- Joins the hip drive of a walking exoskeleton to the pelvis arm above it. Heights are from the hip axis, widths from the centre line.
- Drive housing: a channel 56 mm wide and 14 deep, from 105 mm up to its open end at 133. Four M6 screws come through its floor at ±18 mm, at heights of 112 and 126.
- Pelvis arm: a flat pad, level with the channel's floor at the right hip and with the channel's mouth at the left one. Six M6 screws come through it at ±21 mm, at heights of 184, 207 and 230.
- At the right hip a cable with a plug about 10 mm wide crosses from the inner to the outer side on the centre line, near 145 mm.
- A cover goes over it from above, 72 mm wide inside at the top and closed at 254 mm. It is screwed to both edges at 172.
- Loads: 110 N m about the hip axis; 35 N m sideways.
- Indoors, sweat. 40 a year.

Both joints are flat and parallel. They meet the same face of this part at the right hip and opposite faces at the left, so one plain plate, threaded right through, serves both: 7075, milled to 14 mm, which fills the channel.

The lower end is 55.9 mm wide, 0.05 clear on each side. That fit matters. Four screws 19.3 mm from their centre would each have to hold 110 / (4 × 0.0193) = 1.4 kN by friction, and the channel's sides now back them up. Above the housing the plate widens to 66 mm, for 9 mm of metal outside the upper threads. All ten M6 threads are in the plate, so no nuts are needed.

A window of 24 × 94 mm passes the right hip's cable and its plug, and saves weight. Fore and aft, the section through the lower screws is weakest: 110,000 / 5,300 = 21 MPa. Sideways it is the one through window and upper threads: 35,000 / 980 = 36 MPa. Both are far below 7075's yield.

An M2.5 thread in each edge takes the cover.

CAD program (build123d, mm):

```python
"""Hip upright. Y is the height above the hip axis, X the distance from the centre line; Z = 0 is the middle of the plate's thickness."""

import math
from build123d import *

PITCH = {2.5: 0.45, 3: 0.5, 4: 0.7, 5: 0.8, 6: 1, 8: 1, 10: 1, 12: 1, 16: 1}
LAP_HALF, LAP_START, LAP_Z = 28, 105, 7  # the drive housing's channel: half its width, its lower end, half its depth
LAP_HOLES = [(x, y) for x in (-18, 18) for y in (112, 126)]
UPRIGHT_HALF, UPRIGHT_TOP = 33, 243
UPRIGHT_HOLES = [(x, y) for x in (-21, 21) for y in (184, 207, 230)]
HOOD_SCREW_Y = 172
ADD = Mode.ADD
CUT = Mode.SUBTRACT
POINT = math.tan(math.radians(20))  # of a 140 degree drill


def rounded(before, corner, after, r):
    """Start, middle and end of the arc that rounds a corner."""
    a, b = (before - corner).normalized(), (after - corner).normalized()
    half = math.radians(a.get_angle(b)) / 2
    if not r or half > 1.5707:
        return corner, corner, corner
    return corner + a * (r / math.tan(half)), corner + (a + b).normalized() * (r / math.sin(half) - r), corner + b * (r / math.tan(half))


def outline(corners):
    """A polygon; a corner's third number is its radius."""
    area = sum(a[0] * b[1] - b[0] * a[1] for a, b in zip(corners, corners[1:] + corners[:1]))
    corners = corners[:: 1 if area > 0 else -1]
    spots = [Vector(c[:2]) for c in corners]
    turns = [rounded(spots[k - 1], spots[k], spots[(k + 1) % len(spots)], sum(c[2:])) for k, c in enumerate(corners)]
    edges = []
    for (start, middle, end), after in zip(turns, turns[1:] + turns[:1]):
        if start != end:
            edges.append(Edge.make_three_point_arc(start, middle, end))
        if end != after[0]:
            edges.append(Edge.make_line(end, after[0]))
    return Sketch([Face(Wire(edges))])


def oblong(x0, x1, y0, y1, r=0):
    return outline([(x0, y0, r), (x1, y0, r), (x1, y1, r), (x0, y1, r)])


def discs(d, at=((0, 0),)):
    with BuildSketch() as sketch:
        with Locations(*at):
            Circle(d / 2)
    return sketch.sketch


def both(half):
    """A symmetric outline from its half at +x."""
    return half + [(-c[0], *c[1:]) for c in reversed(half)]


def prism(sketch, z0, z1, mode=ADD, on=Plane.XY):
    extrude(on.offset(z0) * sketch, z1 - z0, dir=on.z_dir, mode=mode)


def round_body(profile):
    """A body of revolution about Z through (r, z) corners."""
    with BuildPart() as body:
        revolve(Plane.XZ * outline(profile), Axis.Z)
    return body.part


def turned(profile, mode=ADD, at=((0, 0),), on=Plane.XY):
    body = round_body(profile)
    add([on.location * Pos(x, y) * body for x, y in at], mode=mode)


def holes(at, d, z0, z1, on=Plane.XY):
    prism(discs(d, at), min(z0, z1), max(z0, z1), CUT, on)


def tapped(at, m, z0, z1, on=Plane.XY):
    """A blind thread from z0 to z1, drilled two pitches deeper."""
    r, way = (m - PITCH[m]) / 2, math.copysign(1, z1 - z0)
    floor = z1 + way * 2 * PITCH[m]
    turned([(0, z0), (m / 2, z0), (m / 2, z1), (r, z1), (r, floor), (0, floor + way * r * POINT)], CUT, at, on)


def edge_plane(side):
    """Looks out of the edge at +X or -X; its own x is the piece's Y, and its y is side times Z."""
    return Plane((0, 0, 0), (0, 1, 0), (side, 0, 0))


def edge_threads(spots, m, x, depth):
    """Blind threads at (y, z) in the two edges at +x and -x."""
    for side in (1, -1):
        tapped([(y, side * z) for y, z in spots], m, x, x - depth, edge_plane(side))


with BuildPart() as plate:
    prism(outline(both([(LAP_HALF - 0.05, LAP_START, 5), (LAP_HALF - 0.05, 140, 20), (UPRIGHT_HALF, 155, 20), (UPRIGHT_HALF, UPRIGHT_TOP, 12)])), -LAP_Z, LAP_Z)
    prism(oblong(-12, 12, 138, 232, 7), -LAP_Z, LAP_Z, CUT)  # the cable's way
    holes(LAP_HOLES + UPRIGHT_HOLES, 6, -LAP_Z, LAP_Z)
    edge_threads([(HOOD_SCREW_Y, 0)], 2.5, UPRIGHT_HALF, 7)

result = plate.part
```
